Base of a welding carriage's slideway; 30 a year. Datum: the plate's middle, x along the travel.

- Two guide rails, 23 wide and 1000 long, at y ±100, each with 17 M6 screws at 60 pitch. One needs a straight shoulder.
- Upright end blocks, 20 thick, centred at x ±529, on the rails' level: M8 at y ±135, 6 mm dowels at y ±115.
- Walls 8 × 50, 1034 long and centred, welded on top along both long edges. They stop short of the end blocks.
- Supports below, M8 at y ±135: x −449 and 436.
- An electrical box hangs on M6 bolts at x −504 and 493, y ±135.
- Three sensors at y −58, x −386, 353 and 390, each on two M3 screws 10.5 apart. A 20 mm cable way at x 261 and an M5 earth screw at x 306, same y.
- Load: a 195 kg carriage.
- Room: y ±158.
- Dusty workshop.

Rails and end blocks must share one level, and welding the walls on will bend the plate. So it starts as a laser-cut blank of S235, 1078 × 310 × 20, and its seats are milled only after welding.

The seats are 4 mm deep and leave 16 mm for the threads. Each rail seat is 26 mm wide for a 23 mm rail. The front one is shifted so that its rail lies against the inner shoulder. The rear one leaves 1.5 mm at each side, so that rail can be set parallel to the first. The end seats cross the full width, 21 mm long for the 20 mm blocks.

Over the 885 mm between supports, the bare plate would sag about 0.7 mm under the carriage. With the walls it is about 0.1 mm, so a thicker plate is not needed.

Rail and end-block threads go right through, which makes them easy to tap and clean.

The part in CadQuery (millimetres):

```python
"""Bed plate."""

import math
import cadquery as cq

COARSE = {3: 0.5, 5: 0.8}  # ISO 261 pitches
CLEAR = {6: 6.6, 8: 9}  # ISO 273 medium
EDGE_BREAK = 0.3  # chamfer on the cut edges of plates that are too large to tumble


def grid(xs, ys):
    return [(x, y) for x in xs for y in ys]


def both(size, about=0):
    return [about - size, about + size]


def row(pitch, count, about=0):
    return [about + pitch * (k - (count - 1) / 2) for k in range(count)]


MID_X = 25  # the support at x 436 of the plate; this and the other x constants are measured from the middle of the machine's frame, and less BED_X they are the plate's own
BED_X0, BED_X1, BED_W, BED_T = -950, 128, 310, 20
BED_L = BED_X1 - BED_X0
BED_X = (BED_X0 + BED_X1) / 2
BED_END_T = 20
END_SEAT_W = BED_END_T + 1
BEARER_X = -860
BED_BOLT_Y, DOWEL_Y = 135, 115

GUIDE_WIDTH, GUIDE_PITCH, GUIDE_HOLES = 23, 60, 17  # size 25
RAIL_Y, SEAT_W, SEAT_DEEP = 100, 26, 4  # rails and bed ends stand on one milled level
SEAT_T = BED_T - SEAT_DEEP
SEAT_Y = [-RAIL_Y - (SEAT_W - GUIDE_WIDTH) / 2, RAIL_Y]  # the front rail lies against its shoulder, the rear one floats
SENSOR_X = [-797, -58, -21]
SENSOR_Y = -58
SENSOR_PITCH = 10.5
BED_CABLE, BED_CABLE_D = (-150, -58), 20
HANGER_X = [-915, 82]

# diameter and places; threads are cut at their major diameter
THROUGH_HOLES = [
    (CLEAR[8], grid([BEARER_X - BED_X, MID_X - BED_X], both(BED_BOLT_Y))),
    (CLEAR[6], grid([x - BED_X for x in HANGER_X], both(BED_BOLT_Y))),
    (6, grid(both((BED_L - BED_END_T) / 2), both(DOWEL_Y))),  # reamed
    (8, grid(both((BED_L - BED_END_T) / 2), both(BED_BOLT_Y))),  # M8
    (6, grid(row(GUIDE_PITCH, GUIDE_HOLES), both(RAIL_Y))),  # M6
]
# thread, its length and places
BLIND_TAPS = [
    (3, 9, grid([s for x in SENSOR_X for s in both(SENSOR_PITCH / 2, x - BED_X)], [SENSOR_Y])),
    (5, 8, [(BED_CABLE[0] + 45 - BED_X, BED_CABLE[1])]),  # earth
]


def blind_tap(m, depth):
    """A blind tapped hole down from the origin: thread at its major diameter, core and drill point."""
    core = (m - COARSE[m]) / 2
    drilled = depth + 3 * COARSE[m]
    point = core / math.tan(math.radians(59))
    return (
        cq.Workplane("XZ")
        .polyline([(0, 0), (m / 2, 0), (m / 2, -depth), (core, -depth), (core, -drilled), (0, -drilled - point)])
        .close()
        .revolve(360, (0, 0, 0), (0, 1, 0))
    )


bed = (
    cq.Workplane("XY")
    .rect(BED_L, BED_W)
    .moveTo(BED_CABLE[0] - BED_X, BED_CABLE[1])
    .circle(BED_CABLE_D / 2)
    .extrude(BED_T)
    .edges("<Z or %CIRCLE")
    .chamfer(EDGE_BREAK)
)

rail_seats = (
    cq.Workplane("XY", origin=(0, 0, SEAT_T))
    .pushPoints([(0, y) for y in SEAT_Y])
    .rect(BED_L, SEAT_W)
    .extrude(SEAT_DEEP)
)
end_seats = (
    cq.Workplane("XY", origin=(0, 0, SEAT_T))
    .pushPoints([(x, 0) for x in both((BED_L - END_SEAT_W) / 2)])
    .rect(END_SEAT_W, BED_W)
    .extrude(SEAT_DEEP)
)
bed = bed.cut(rail_seats).cut(end_seats)

for d, at in THROUGH_HOLES:
    bed = bed.cut(cq.Workplane("XY").pushPoints(at).circle(d / 2).extrude(BED_T))

for m, depth, at in BLIND_TAPS:
    cutter = blind_tap(m, depth)
    for x, y in at:
        bed = bed.cut(cutter.translate((x, y, BED_T)))

result = bed
```
